We need the forearm of a desktop arm, 100 a year, between two parallel axes 135 mm apart. The elbow axis is x = 0 and the open mouth there z = 0.

Upward from the mouth it holds a Ø58 bearing ring to z = 7.3, then gear discs to z = 16.6. These roll inside 33 round teeth, Ø3 on Ø57, which belong to this piece. A pressed ring, Ø59.4, follows to z = 27.1. Above that, six screws on Ø30.5 must be reachable from the top.

At x = 135 a Ø70 motor plate closes the underside at z = −7 (four M3 on Ø62, Ø55.7 spigot). The motor above it is 42.3 square and 34 long, with a board and its sockets to z = 38.1. On the −y side, four wires loop from the motor's plug at z = 21 to the board's at z = 34.6, and reach 40.5 mm from the motor's axis.

One Ø4 cable enters behind the elbow at z = 35, its plug 7.4 × 5.4; another leaves downward at mid-length. A removable cover lies on a rim at z = 49 and on the motor barrel at z = 68.

The stalled elbow gives 11.5 N m.

Cup, link and motor barrel are one PLA print, so no joint between them can work loose. It is printed open side up: the layers run along the link, and bearing seat and teeth stand upright.

The link is a half tube, Ø69 outside and Ø56 inside, open at the top so that cables can be laid in. At mid-length, with the cover's screw holes taken out, the stalled elbow bends it with 11,500 × 34.5 / 275,000 = 1.4 MPa, counted as solid. Stiffness and printing decide the wall, not strength.

The lower bearing seat has nine crush ribs, which take up the printer's scatter. Above the pressed ring, the cup opens to Ø60, so the ring drops in freely until its seat begins. The top stays open for the screwdriver.

The first cable comes in through a 24 × 9 slot behind the elbow, which passes its plug. A Ø43.5 passage joins the channel to the barrel. The second cable drops through a 25 × 15 window in the floor, close to the bending axis, where it costs almost no strength. Two bridges take cable ties.

The model, in FreeCAD:

```python
"""Forearm shell."""

import math

import FreeCAD as App
import Part
from FreeCAD import Vector

BARREL_D = 70  # every column, cup and barrel
LEAD_IN = 0.4
RIBS, RIB_D, RIB_H = 9, 1.6, 0.2  # crush ribs take up the printer's scatter in the pressed seats that carry a link
TICK = (1, 0.5, 5)  # index grooves, in line when a joint stands at the middle of its travel: width, depth, length
INSERT_D = 4
INSERT_L = 5
INSERT_BOSS_D = 8
WRIST_MOTOR_L = 34
RIM_PCD = 62
BORE_D, RELIEF_SIDE, RELIEF_CORNER = 56, 50.5, 8
WINDOW_W, LOOP_WINDOW = 20, (-16, 12)  # the motor lead's window, from the motor's back
TEETH = 33  # the pins stand still and the cup turns, so this is the ratio; the discs have one lobe less
TOOTH_PCD = 57
TOOTH_D = 3
TOOTH_BLEND = 0.5
DISC_T = 4
DISC_GAP = 0.35
COLLAR_T = 0.6
LOWER_BEARING, UPPER_BEARING = (45, 58, 7), (40, 52, 7)  # 6809 and 6808: bore, outside, width
JOINT_GAP, CUP_BORE_D, COVER_SEAT_D = 0.5, 60, 59.4  # COVER is the pressed ring over the discs; its crush ribs pass the bore freely
FOOT_T = 0.8
LIP_T = 2
SPRING_H = 1.5
TEETH_Z = FOOT_T + LOWER_BEARING[2]
DISC_Z = (TEETH_Z + DISC_GAP, TEETH_Z + DISC_GAP + DISC_T + COLLAR_T)
COVER_Z = DISC_Z[1] + DISC_T + DISC_GAP
SPRING_Z = COVER_Z + LIP_T
UPPER_Z = SPRING_Z + SPRING_H
UPPER_TOP = UPPER_Z + UPPER_BEARING[2]
BUS_D = 4
BRIDGE_T, TIE_SLOT, SADDLE_L = 3, (1.8, 3.6), 9  # a tie goes round the cable and a printed bridge as wide as it
SADDLE_H = TIE_SLOT[0] + BRIDGE_T
FOREARM_L = 135
RIM_Z, TUBE_D, CHANNEL_D, CHANNEL_BLEND_R = 49, 69, 56, 4
MOTOR_FACE_Z, BARREL_TOP_Z, PASSAGE_D = -7, 68, 43.5
FLOOR_WINDOW = (25, 15)
TAIL_SLOT_W = 24
TAIL_SLOT_TOP = 39
FOREARM_SLOT_H = 9  # passes a bus plug
RIM_SCREW_Y, TAIL_SCREW_X, RIM_PILOT_D, RIM_PILOT_L, LUG_T = 31, -32.5, 2.5, 8, 4
TAIL_HOLE_D, TAIL_BOLT_L = 3.2, 20  # the tail's wall is too thin for a thread: its screw goes through to a nut in the slot
FOREARM_TIES = [(44, 0), (84, -30)]
MIDDLE = [0, 0, 180, 270, 180, 0]  # each cup's angle on its plate at the middle of its travel, which is the park pose
FIXED_TICK = [60, 270, 270, 0, 270, 270]  # where each joint's index groove lies, round its plate
CUP_TICK = [angle - middle for angle, middle in zip(FIXED_TICK, MIDDLE)]
R = BARREL_D / 2
ORIGIN, X, Y, Z = Vector(0, 0, 0), Vector(1, 0, 0), Vector(0, 1, 0), Vector(0, 0, 1)


def link_mount(length):
    return App.Placement(Vector(length, 0, MOTOR_FACE_Z), App.Rotation(Y, 180))


def polar(radius, angle):
    return radius * math.cos(math.radians(angle)), radius * math.sin(math.radians(angle))


RIM_AT = [polar(RIM_PCD / 2, 90 * k) for k in range(4)]


def lid_screws_at(length):
    return [(length + x, y) for x, y in RIM_AT if x > -1]


def rim_screws_at(length):
    return [(length / 2, RIM_SCREW_Y), (length / 2, -RIM_SCREW_Y)]


def turned(*outline):
    """A body of revolution about z, from (radius, height) corners."""
    points = [Vector(radius, 0, height) for radius, height in outline]
    return Part.Face(Part.makePolygon(points + points[:1])).revolve(ORIGIN, Z, 360)


def around(shape, radius, count):
    """Copies of a shape, evenly spaced on a circle about z."""
    return [shape.translated(Vector(radius, 0, 0)).rotated(ORIGIN, Z, 360 * k / count) for k in range(count)]


def blind_hole(d, depth):
    """A hole down from z = 0, with a lead-in."""
    return turned((0, 0), (0, -depth), (d / 2, -depth), (d / 2, -0.3), (d / 2 + 0.3, 0))


def crush_ribs(d, low, high):
    """Ribs that stand proud of a bore of that diameter, and taper off at both ends."""
    rib, back = RIB_D / 2, RIB_D / 2 - RIB_H
    body = turned((0, low + 0.5), (rib / 2, low + 0.5), (rib, low + 1.5), (rib, high - 1.5), (rib / 2, high - 0.5), (0, high - 0.5))
    return around(body, d / 2 + back, RIBS)


def tick(angle, sense=1):
    """An index groove in a barrel's side, up or down from z = 0."""
    width, depth, length = TICK
    groove = Part.makeBox(2 * depth, width, length, Vector(R - depth, -width / 2, 0 if sense > 0 else -length))
    return groove.rotated(ORIGIN, Z, angle)


def tooth_ring(z):
    """Section of the toothed bore: a circle with half-round pins, blended where they meet it."""
    ring, pin, blend = TOOTH_PCD / 2, TOOTH_D / 2, TOOTH_BLEND
    cosine = ((ring - blend) ** 2 + ring ** 2 - (pin + blend) ** 2) / (2 * ring * (ring - blend))
    angle = math.degrees(math.acos(cosine))
    centre = Vector(*polar(ring - blend, angle), 0)
    to_pin = (Vector(ring, 0, 0) - centre).normalize()
    to_ring = Vector(*polar(1, angle), 0)
    between = (to_pin + to_ring).normalize()
    side = [centre + direction * blend for direction in (to_pin, between, to_ring)]
    tooth = [Vector(p.x, -p.y, 0) for p in reversed(side)]
    tooth += [Vector(ring - pin, 0, 0)] + side + [Vector(*polar(ring, 180 / TEETH), 0)]

    points = []
    for k in range(TEETH):
        turn = App.Rotation(Z, 360 * k / TEETH)
        points += [turn.multVec(p) + Vector(0, 0, z) for p in tooth]
    points.append(points[0])
    arcs = [Part.Arc(*points[i:i + 3]).toShape() for i in range(0, len(points) - 1, 2)]
    return Part.Face(Part.Wire(arcs))


def reducer_room(top):
    """Inside of a cup, from its mouth up: lower bearing seat, ring teeth with a lead-in, and the seat of the pressed ring."""
    seat, tips, teeth, step = LOWER_BEARING[1] / 2, (TOOTH_PCD - TOOTH_D) / 2, TEETH_Z - JOINT_GAP, COVER_Z - JOINT_GAP
    room = turned((0, 0), (seat + LEAD_IN, 0), (seat, LEAD_IN), (seat, teeth), (0, teeth))
    room = room.cut(crush_ribs(LOWER_BEARING[1], 0, teeth))
    ring = tooth_ring(teeth).extrude(Vector(0, 0, step - teeth))
    lead_in = turned((0, teeth), (tips + LEAD_IN, teeth), (tips - LEAD_IN, teeth + 2 * LEAD_IN), (0, teeth + 2 * LEAD_IN))
    lead_in = lead_in.rotated(ORIGIN, Z, 180 / TEETH)  # its seam lies between two teeth
    cover, bore, end = COVER_SEAT_D / 2, CUP_BORE_D / 2, UPPER_TOP - JOINT_GAP
    upper = turned((0, step), (cover, step), (cover, end), (bore, end + 1), (bore, top), (0, top))
    return room.multiFuse([ring.fuse(lead_in), upper]).removeSplitter()


def motor_room(depth, motor_l):
    """Behind a motor plate: the bore with reliefs for the motor's corners, four insert holes in bosses, and the window of the motor lead."""
    half = RELIEF_SIDE / 2
    flat = half - RELIEF_CORNER
    reach = math.sqrt((BORE_D / 2) ** 2 - half ** 2)
    quarter = [(half, -reach), (BORE_D / 2, 0), (half, reach), (half, flat), (flat, half), (reach, half)]
    edges = []
    for k in range(4):
        turn = App.Rotation(Z, 90 * k)
        points = [turn.multVec(Vector(x, y, 0)) for x, y in quarter]
        edges.append(Part.Arc(*points[:3]).toShape())
        edges += [Part.LineSegment(a, b).toShape() for a, b in zip(points[2:], points[3:])]
    room = Part.Face(Part.Wire(edges)).extrude(Vector(0, 0, -depth))
    room = room.fuse(turned((0, 0), (0, -2 * LEAD_IN), (BORE_D / 2 - LEAD_IN, -2 * LEAD_IN), (BORE_D / 2 + LEAD_IN, 0)))

    boss = turned((0, 0), (0, -INSERT_L - 4), (INSERT_D / 2, -INSERT_L - 4), (INSERT_BOSS_D / 2, -INSERT_L - 1.5), (INSERT_BOSS_D / 2, 0))
    room = room.cut(around(boss, RIM_PCD / 2, 4))
    holes = around(blind_hole(INSERT_D, INSERT_L + 1.5), RIM_PCD / 2, 4)
    window = Part.makeBox(WINDOW_W, R, LOOP_WINDOW[1] - LOOP_WINDOW[0], Vector(-WINDOW_W / 2, -1.5 * R, -motor_l - LOOP_WINDOW[1]))
    return room.multiFuse(holes + [window]).removeSplitter()


def saddle():  # on a wall at z = 0, for a cable along y
    block = Part.makeBox(BUS_D, SADDLE_L, SADDLE_H + 1, Vector(-BUS_D / 2, -SADDLE_L / 2, -1))
    slot = Part.makeBox(BUS_D + 2, TIE_SLOT[1], TIE_SLOT[0] + 2, Vector(-BUS_D / 2 - 1, -TIE_SLOT[1] / 2, -2))
    return block.cut(slot)


def channel_saddles(ties):
    on_wall = App.Placement(Vector(0, 0, -CHANNEL_D / 2), App.Rotation(Z, 90))
    return [App.Placement(Vector(x, 0, RIM_Z), App.Rotation(X, angle)) * on_wall for x, angle in ties]


n = 2
length = FOREARM_L
motor_l = WRIST_MOTOR_L
ties = FOREARM_TIES
slot_h = FOREARM_SLOT_H

# half tube and cup, with the channel in both
left, bottom, right = Vector(0, -TUBE_D / 2, RIM_Z), Vector(0, 0, RIM_Z - TUBE_D / 2), Vector(0, TUBE_D / 2, RIM_Z)
section = Part.Wire([Part.Arc(left, bottom, right).toShape(), Part.LineSegment(right, left).toShape()])
tube = Part.Face(section).extrude(Vector(length, 0, 0))
cup = Part.makeCylinder(R, RIM_Z).rotated(ORIGIN, Z, 180)
shell = tube.fuse(cup).removeSplitter()
shell = shell.cut(Part.makeCylinder(CHANNEL_D / 2, length, Vector(0, 0, RIM_Z), X))

barrel = Part.makeCylinder(R, BARREL_TOP_Z - MOTOR_FACE_Z, Vector(length, 0, MOTOR_FACE_Z))
shell = shell.fuse(barrel).removeSplitter()


def on_both(edge, t):
    """Whether the edge's point at that share of its range lies on the channel and on the barrel."""
    p = edge.valueAt(edge.FirstParameter + t * (edge.LastParameter - edge.FirstParameter))
    return abs(math.hypot(p.y, p.z - RIM_Z) - CHANNEL_D / 2) < 0.01 and abs(math.hypot(p.x - length, p.y) - R) < 0.01


shell = shell.makeFillet(CHANNEL_BLEND_R, [e for e in shell.Edges if on_both(e, 0.3) and on_both(e, 0.6)])

shell = shell.cut(reducer_room(RIM_Z))
shell = shell.cut(tick(CUP_TICK[n]))

mount = link_mount(length).toMatrix()
shell = shell.cut(motor_room(BARREL_TOP_Z - MOTOR_FACE_Z, motor_l).transformed(mount))
shell = shell.cut(tick(FIXED_TICK[n + 1], -1).transformed(mount))

passage_l = R + CHANNEL_BLEND_R
shell = shell.cut(Part.makeCylinder(PASSAGE_D / 2, passage_l, Vector(length - passage_l, 0, RIM_Z), X))
shell = shell.cut(Part.makeBox(*FLOOR_WINDOW, RIM_Z, Vector((length - FLOOR_WINDOW[0]) / 2, -FLOOR_WINDOW[1] / 2, 0)))
shell = shell.cut(Part.makeBox(R, TAIL_SLOT_W, slot_h, Vector(-1.5 * R, -TAIL_SLOT_W / 2, TAIL_SLOT_TOP - slot_h)))

for x, y in lid_screws_at(length):
    shell = shell.cut(Part.makeCylinder(INSERT_D / 2, INSERT_L + 1.5, Vector(x, y, BARREL_TOP_Z - INSERT_L - 1.5)))
for x, y in rim_screws_at(length):
    shell = shell.cut(blind_hole(RIM_PILOT_D, RIM_PILOT_L).translated(Vector(x, y, RIM_Z)))
tail_hole_l = TAIL_BOLT_L - LUG_T + 1
shell = shell.cut(Part.makeCylinder(TAIL_HOLE_D / 2, tail_hole_l, Vector(TAIL_SCREW_X, 0, RIM_Z - tail_hole_l)))

for place in channel_saddles(ties):
    shell = shell.fuse(saddle().transformed(place.toMatrix()))

result = shell.removeSplitter()
Part.show(result)
```
